On each side of a glazing robot a swing-out stabiliser arm of square tube, 50 mm outside with 4 mm walls and 8 mm outer corners, carries two plastic rollers at its tip. The rollers turn on a shoulder screw in line with the tube: 16 mm shoulder, M12 thread 18 mm long. This part closes the tube and holds the screw. A foot on the outer roller may press with 800 N, 72 mm beyond the tube's end. Rain and site dirt must stay out of the tube's mouth. Two go into each of 100 robots a year.

A welded end plate with a tapped hole does both jobs. I make it 12 mm thick. The undercut below the screw's shoulder takes up to 4.4 mm of that, so the M12 thread holds over 12 - 4.4 = 7.6 mm, and the last 6 mm of the screw stand free inside the tube. The foot's load then acts 60 mm from the plate's face, 0.8 × 60 = 48 N m, which the shoulder, drawn hard against the face, passes into the plate. Tipping about the shoulder's edge, 8 mm from the axis, it pulls on the thread with 48 / 0.008 = 6000 N. In S355 the 7.6 mm of thread, some 130 mm² in shear at 205 N/mm², yield only at about 27 kN, so they are enough.

The outline is 46 mm square. It covers the 42 mm opening with 2 mm to spare on each side, and leaves 2 mm of the tube's end as a land for an all-round fillet weld. Corners of 6 mm run parallel to the tube's own 8 mm corners, so the land keeps its width.

Laser cut S355 matches the tube, and the piece is painted with the arm.

The part in FreeCAD (millimetres):

```python
"""Stabiliser end."""

import math
import FreeCAD as App
import Part
from FreeCAD import Vector


def panel(x0, x1, y0, y1, radius):
    """A rectangle between its edges."""
    leg = radius * (1 - math.sqrt(0.5))
    edges = [
        Part.LineSegment(Vector(x0 + radius, y0, 0), Vector(x1 - radius, y0, 0)),
        Part.Arc(Vector(x1 - radius, y0, 0), Vector(x1 - leg, y0 + leg, 0), Vector(x1, y0 + radius, 0)),
        Part.LineSegment(Vector(x1, y0 + radius, 0), Vector(x1, y1 - radius, 0)),
        Part.Arc(Vector(x1, y1 - radius, 0), Vector(x1 - leg, y1 - leg, 0), Vector(x1 - radius, y1, 0)),
        Part.LineSegment(Vector(x1 - radius, y1, 0), Vector(x0 + radius, y1, 0)),
        Part.Arc(Vector(x0 + radius, y1, 0), Vector(x0 + leg, y1 - leg, 0), Vector(x0, y1 - radius, 0)),
        Part.LineSegment(Vector(x0, y1 - radius, 0), Vector(x0, y0 + radius, 0)),
        Part.Arc(Vector(x0, y0 + radius, 0), Vector(x0 + leg, y0 + leg, 0), Vector(x0 + radius, y0, 0)),
    ]
    return Part.Face(Part.Wire([e.toShape() for e in edges]))


stabiliser_end = panel(-23, 23, -23, 23, 6).extrude(Vector(0, 0, 12))
stabiliser_end = stabiliser_end.cut(Part.makeCylinder(12 / 2, 14, Vector(0, 0, -1)))

result = stabiliser_end
Part.show(result)
```
